The melody side of an accordion needs a decorative screen that lets sound out and keeps fingers off the moving keys. It covers the case end from the keyboard plate to the case's front face, 114 mm away, between metal corner caps 262 mm apart. The keyboard plate is 2 mm thick and has three slots of 10.8 × 2 mm, at mid-length and 80 mm to either side. Two posts take 2.9 mm screws, 55 mm from the plate and 126.5 mm either side of mid-length. A cloth 0.5 mm thick is glued to the back of the screen, to stop fingertips at the openings, and lies between the screen and the posts. The screen is the part an audience sees first, and 300 a year do not justify a die.

Without a die the ornament has to come from cutting alone. I laser-cut it from 1 mm nickel silver and paint it. A new pattern then costs only a drawing.

The sheet is 261.2 × 114 mm, which leaves 0.4 mm of play at each end. At 262 mm it would be exactly as long as the room between the corner caps, and paint adds to it, so it would not drop in. Three tabs, 10 mm wide and 2 mm long, drop into the keyboard plate, so only two screws are needed, in 3.2 mm holes.

The pierced window is 246 × 96 mm, which leaves a plain border of 7.6 to 10 mm. Inside it a flower with stems and leaves repeats every 50 mm. Stems are 2.6 mm wide and run into each other, the leaves and the border, so that no piece falls out. Each flower has twelve round petals, parted by slits of 4.5 × 1 mm, and a 3 mm hole at its heart. Openings smaller than a slit are left solid.

The part in CadQuery (millimetres):

```python
"""Grille. The origin is at mid-length, 36 mm from the keyboard plate; y runs towards the plate, and z = 0 is the back of the sheet."""

import cadquery as cq

HEIGHT, DEPTH = 280, 156
WALL = 9
PLAY = 0.4  # at each end, between the corner caps
CLEAR = 3.2
INSIDE_H = HEIGHT - 2 * WALL
FACE_Y = 36
FACE_T = 2
GRILLE_TAB = 10
GRILLE_TABS = (-80, 0, 80)
CLEAT_W = 9
GRILLE_T = 1
GRILLE_Y = -22
WINDOW = (246, 96)
GRILLE_SCREW = -19
FLOWER_PITCH, FLOWERS, PETALS, FLOWER_R, PETAL_D, HEART_D, PETAL_SLIT, STEM_W = 50, 5, 12, 8.5, 5.5, 3, (4.5, 1), 2.6
STEMS = [
    ((-34, 50), (-24, 21), (8, 18)), ((8, 18), (11, 23), (12, 29)), ((12, 29), (17, 29), (21, 27)),
    ((-33, 36), (-20, 27), (-5, 27)), ((-22, 50), (-15, 33), (-16, 16)), ((-15, 32), (-13, 41), (-8, 50)),
    ((-11, 46), (-6, 36), (-5, 27)), ((3, 50), (4, 35), (10, 23)), ((-8, 14), (-14, 6), (-30, 5)),
    ((24, 23), (20, 16), (14, 13)), ((-3, 15), (-1, 12), (0, 8)), ((12, -15), (21, -11), (33, -13)),
    ((3, -19), (-10, -28), (-3, -41)), ((-6, -38), (-5, -44), (-7, -50)), ((-18, -20), (-15, -25), (-10, -27)),
    ((-20, -32), (-15, -34), (-9, -35)), ((12, -19), (29, -30), (32, -50)), ((17, -20), (14, -35), (22, -50)),
    ((6, -30), (20, -32), (32, -41)), ((6, -30), (6, -41), (11, -49)), ((9, -49), (13, -43), (14, -36)),
]
LEAVES = [
    ((-6, 27), (4, 37), 5), ((8, 19), (14, 6), 4), ((17, 18), (13, 1), 5), ((7, -1), (23, 5), 5),
    ((-18, 11), (-16, -15), 8), ((-5, -6), (-22, -24), 7), ((3, -7), (4, -25), 8), ((6, -7), (14, -24), 6),
    ((-5, -41), (6, -34), 4),
]


def row(count, pitch):
    return [(i - (count - 1) / 2) * pitch for i in range(count)]


GRILLE_HOLES = [(z, GRILLE_SCREW) for z in row(2, INSIDE_H - CLEAT_W)]

spray = cq.Workplane("XY").circle(FLOWER_R).extrude(GRILLE_T)
for i in range(PETALS):
    petal = (
        cq.Workplane("XY")
        .transformed(rotate=(0, 0, i * 360 / PETALS))
        .center(FLOWER_R, 0)
        .circle(PETAL_D / 2)
        .extrude(GRILLE_T)
    )
    spray = spray.union(petal)
for start, middle, end in STEMS:
    stem = cq.Workplane("XY").moveTo(*start).threePointArc(middle, end).offset2D(STEM_W / 2).extrude(GRILLE_T)
    spray = spray.union(stem)
for a, b, width in LEAVES:
    leaf = cq.Workplane("XY").moveTo(*a).sagittaArc(b, width / 2).sagittaArc(a, width / 2).close().extrude(GRILLE_T)
    spray = spray.union(leaf)
slits = (
    cq.Workplane("XY")
    .polarArray(FLOWER_R - PETAL_D / 2, 180 / PETALS, 360, PETALS)
    .slot2D(*PETAL_SLIT)
    .extrude(GRILLE_T)
)
heart = cq.Workplane("XY").circle(HEART_D / 2).extrude(GRILLE_T)
spray = spray.cut(slits).cut(heart)

window = cq.Workplane("XY").rect(*WINDOW).extrude(GRILLE_T)
for x in row(FLOWERS + 2, FLOWER_PITCH):
    window = window.cut(spray.translate((x, 0, 0)))
openings = window.solids().filter(
    lambda opening: opening.Volume() > PETAL_SLIT[0] * PETAL_SLIT[1] * 0.9 * GRILLE_T
)

tabs = (
    cq.Workplane("XY")
    .pushPoints([(z, FACE_Y + FACE_T / 2) for z in GRILLE_TABS])
    .rect(GRILLE_TAB, FACE_T)
    .extrude(GRILLE_T)
)
holes = cq.Workplane("XY").pushPoints(GRILLE_HOLES).circle(CLEAR / 2).extrude(GRILLE_T)
grille = (
    cq.Workplane("XY", origin=(0, -DEPTH / 2, 0))
    .box(INSIDE_H - 2 * PLAY, DEPTH / 2 + FACE_Y, GRILLE_T, centered=(True, False, False))
    .edges("|Z")
    .fillet(1)
    .union(tabs)
    .cut(openings.translate((0, GRILLE_Y, 0)))
    .cut(holes)
)

result = grille
```
